This control surface closes the rear of a drone's right wing and swings 30° up and down about a 511 mm hinge line of 25 mm tape on the wing's top skin, where the air can load it with 0.28 N m at 90 km/h. A second tape, 0.2 mm thick, crosses the gap under the first and is bonded about 8 mm down the facing foam on both sides. Measured from that hinge, the wing's outline ends about 54 mm aft and is 10 to 13 mm deep at the front, the wing's own rear face leans 3° forward towards the underside, and the wing's opening runs from 509 to 1005 mm off the aircraft's centreline. A control horn with an 18 mm square base sits below, 135 mm from the hinge's inner end and centred 22 mm aft, clamped to a plate above, also 18 mm square and 2.4 mm thick, through two 4.6 mm bosses 6.1 mm long and 11 mm apart, and a 5 x 490 mm stiffening tube lies on that base, 14.5 mm aft; we need 1,500 a year.

Low weight behind the hinge and an exact match to the wing's contour both point to EPO bead foam, moulded in an aluminium tool. The surface hangs on tape, so its upper front edge keeps a 1.5 mm upright land beside a 1.3 mm gap, and the top has a shallow flat for the tape.

Below the land the front face falls back at 34°. With the wing's 3° that opens a 37° V, but the land stands in it. With a 0.8 mm gap and 0.2 mm of tape on each face, the land's lower edge would meet the wing at about 18°, and at 30° they would overlap by 0.3 mm. So the whole front face lies 0.5 mm further aft, and the 1.3 mm gap clears 30° by 0.1 mm. The ends stop 2.5 mm short of the wing.

The tube's groove opens downward, so the tube drops in and the tool needs no slide. It lets the tube rest on the horn's base and be glued there, so the horn drives it directly. The horn's seats and two 5.8 mm holes are cored in the same tool. Over the tube, though, the plate's seat would leave only 1 mm of foam, which is thinner than a bead and won't fill. So the groove opens through into that seat, along the seat's 18.4 mm; the plate covers the opening. The holes clear the bosses, so the screws clamp plastic to plastic and don't crush the foam.

The model, in CadQuery:

```python
"""Right elevon, drawn as the left one and mirrored at the end.
The origin lies on the hinge line at the horn, 135 from the hinge's inner end; x runs inboard, y aft towards the trailing edge, z up."""

import math
import cadquery as cq

DRAFT = 2  # degrees, in the foam tools
GLUE = 0.05  # bond line round tubes and plates
ROOT_X, ROOT_LE, ROOT_TE, ROOT_TOP, ROOT_BOTTOM, EDGE, REFLEX = 205, 251, 696, 28, 19, 1.5, 1.35
SWEEP, DIHEDRAL = 27.6, 1
ELEVON_IN, ELEVON_OUT, ELEVON_GAP = 510, 1004, 2.5
TIP_X = 1025
WING_TE = [(ROOT_X, ROOT_TE), (280, 698), (355, 705), (430, 717), (ELEVON_IN, 735), (ELEVON_OUT, 862)]
WING_TOP = [(ROOT_X, ROOT_TOP), (ELEVON_IN, 19.5), (TIP_X, 9.5)]
WING_BOTTOM = [(ROOT_X, ROOT_BOTTOM), (ELEVON_IN, 13.5), (TIP_X, 6.5)]
WING_STATIONS = [ROOT_X + (TIP_X - ROOT_X) * k / 20 for k in range(21)]
HINGE_IN_Y, HINGE_OUT_Y, HINGE_SUNK, HINGE_GAP = 678, 808, 0.3, 1.3
WING_LIP = -0.4  # the wing's rear edge, from the hinge line
TOP_TAPE_W, TOP_SLOPE = 25, 5.7  # the tape that carries the skin over the hinge lies in a flat land, which falls aft
BEVEL = 34
LINK_U = 135
HORN_V = 22
HORN_W = 18
HORN_SEAT = -8
HORN_SCREW_X = 5.5
BACKPLATE_TOP = 0.5
BACKPLATE_T = 2.4
BOSS_D = 4.6
TORQUE_D = 5
TORQUE_L = 490
TORQUE_V = 14.5


def sin(a):
    return math.sin(math.radians(a))


def cos(a):
    return math.cos(math.radians(a))


def tan(a):
    return math.tan(math.radians(a))


def between(x, table):
    """The value at x on straight lines through the table's pairs."""
    (x0, y0), (x1, y1) = next((pair for pair in zip(table, table[1:]) if x <= pair[1][0]), table[-2:])
    return y0 + (y1 - y0) * (x - x0) / (x1 - x0)


def slab(x0, x1, y0, y1, z0, z1):
    return cq.Workplane("XY", origin=(x0, y0, z0)).box(x1 - x0, y1 - y0, z1 - z0, centered=False)


def mound(x, y, w, h, r, z0, z1, at):
    """A rounded block that narrows from z0 to z1, up or down, and measures w by h at height at."""
    grow = abs(at - z0) * tan(DRAFT)
    base = cq.Sketch().rect(w + 2 * grow, h + 2 * grow).vertices().fillet(r + grow)
    plane = cq.Plane((x, y, z0), (1, 0, 0), (0, 0, 1 if z1 > z0 else -1))
    return cq.Workplane(plane).placeSketch(base).extrude(abs(z1 - z0), taper=DRAFT)


def groove(middle, length, w, deep):
    """A round-ended slot of width w for a tube along x, open downward."""
    r = w / 2
    return (
        cq.Workplane("YZ", origin=(middle.x - length / 2, middle.y, middle.z))
        .moveTo(r * cos(DRAFT), r * sin(DRAFT))
        .threePointArc((0, r), (-r * cos(DRAFT), r * sin(DRAFT)))
        .lineTo(-r / cos(DRAFT) - deep * tan(DRAFT), -deep)
        .lineTo(r / cos(DRAFT) + deep * tan(DRAFT), -deep)
        .close()
        .extrude(length)
    )


def height(s, third, edge, reflex):
    """An aerofoil's height at the share s of its chord."""
    return math.sqrt(s) * (edge + (third * math.sqrt(3) - edge) * (1.5 * (1 - s)) ** reflex)


def chord_z(x):
    return (x - ROOT_X) * tan(DIHEDRAL)


def wing_row(x):
    """Leading edge, trailing edge, height and depth at x."""
    le = ROOT_LE + (x - ROOT_X) * tan(SWEEP)
    return le, between(x, WING_TE), between(x, WING_TOP), between(x, WING_BOTTOM)


def aerofoil(x):
    """The wing's fore-and-aft section at x."""
    le, te, top, bottom = wing_row(x)
    shares = [(k / 10) ** 2 for k in range(11)]
    rises = [(s, height(s, top, EDGE, REFLEX)) for s in shares[::-1]] + [(s, -height(s, bottom, EDGE, 1)) for s in shares[1:]]
    points = [cq.Vector(x, le + s * (te - le), chord_z(x) + h) for s, h in rises]
    skin = cq.Edge.makeSpline(points, parameters=list(range(len(points))))
    return cq.Wire.assembleEdges([skin, cq.Edge.makeLine(points[-1], points[0])])


def wing_top(x, y):
    """The height of the wing's top at x, y."""
    le, te, top, _ = wing_row(x)
    return chord_z(x) + height((y - le) / (te - le), top, EDGE, REFLEX)


def wing_skin():
    return cq.Workplane(obj=cq.Solid.makeLoft([aerofoil(x) for x in WING_STATIONS]))


HINGE_IN, HINGE_OUT = (cq.Vector(x, y, wing_top(x, y) - HINGE_SUNK) for x, y in ((ELEVON_IN, HINGE_IN_Y), (ELEVON_OUT, HINGE_OUT_Y)))
HINGE_WAY = (HINGE_OUT - HINGE_IN).normalized()
HINGE_AFT = cq.Vector(0, 0, 1).cross(HINGE_WAY).normalized()
HINGE = cq.Plane(HINGE_IN + HINGE_WAY * LINK_U, HINGE_WAY, HINGE_WAY.cross(HINGE_AFT))  # level, at the linkage
MID_X = (ELEVON_IN + ELEVON_OUT) / 2
MID_TE = HINGE.toLocalCoords(cq.Vector(MID_X, between(MID_X, WING_TE), chord_z(MID_X)))
DROOP = math.degrees(math.atan2(-MID_TE.z, MID_TE.y))  # the elevon's own plane runs from the hinge to the trailing edge
ELEVON = HINGE.location * cq.Location((0, 0, 0), (1, 0, 0), -DROOP)
NOSE_LAND = 1.5
HINGE_L = (HINGE_OUT - HINGE_IN).Length
ELEVON_LIP = (WING_LIP + HINGE_GAP, -NOSE_LAND)  # with tape on both faces, it clears the wing by 0.1 at 30 degrees down
TORQUE_AT = cq.Vector(HINGE_L / 2 - LINK_U + TORQUE_V * HINGE_WAY.y / HINGE_WAY.x, TORQUE_V, HORN_SEAT + TORQUE_D / 2)  # the tube's middle, in the elevon's plane


def along_hinge(profile):
    """A long prism of the level profile (v, w), parallel to the hinge, in the elevon's plane."""
    prism = cq.Workplane("YZ").polyline(profile).close().extrude(ELEVON_OUT - ELEVON_IN, both=True)
    return prism.rotate((0, 0, 0), (1, 0, 0), DROOP)


def tape_land():
    half, fall = TOP_TAPE_W / 2 + 0.1, (TOP_TAPE_W / 2 + 0.1) * tan(TOP_SLOPE)
    return along_hinge([(-half, fall), (half, -fall), (half + 0.2, 5), (-half - 0.2, 5)])


def backplate_seat():
    """Over the tube it runs down into the groove, as the 1 mm of foam between them wouldn't fill."""
    floor = BACKPLATE_TOP - BACKPLATE_T
    seat = mound(0, HORN_V, HORN_W + 0.4, HORN_W + 0.4, 2, 15, TORQUE_AT.z, at=floor)
    return seat.cut(slab(-20, 20, TORQUE_V + TORQUE_D / 2, 40, TORQUE_AT.z - 1, floor))


def horn_seat():
    return mound(0, HORN_V, HORN_W + 0.4, HORN_W + 0.4, 2, -15, HORN_SEAT, at=HORN_SEAT)


def make_left_elevon():
    v, w = ELEVON_LIP
    outline = along_hinge([(v, 12), (v, w), (v + 20 * tan(BEVEL), w - 20), (75, w - 20), (75, 12)])
    span = slab(ELEVON_IN + ELEVON_GAP / 2, ELEVON_OUT - ELEVON_GAP / 2, 600, 950, -50, 60)
    blank = wing_skin().intersect(span).val().moved(ELEVON.inverse)
    screws = (
        cq.Workplane("XY")
        .pushPoints([(HORN_SCREW_X, HORN_V), (-HORN_SCREW_X, HORN_V)])
        .circle(BOSS_D / 2 + 0.6)
        .extrude(30, both=True)
    )
    return (
        cq.Workplane(obj=blank)
        .intersect(outline)
        .cut(tape_land())
        .cut(backplate_seat())
        .cut(horn_seat())
        .cut(groove(TORQUE_AT, TORQUE_L + 1, TORQUE_D + 2 * GLUE, 10))
        .cut(screws)
    )


result = make_left_elevon().mirror("YZ")
```
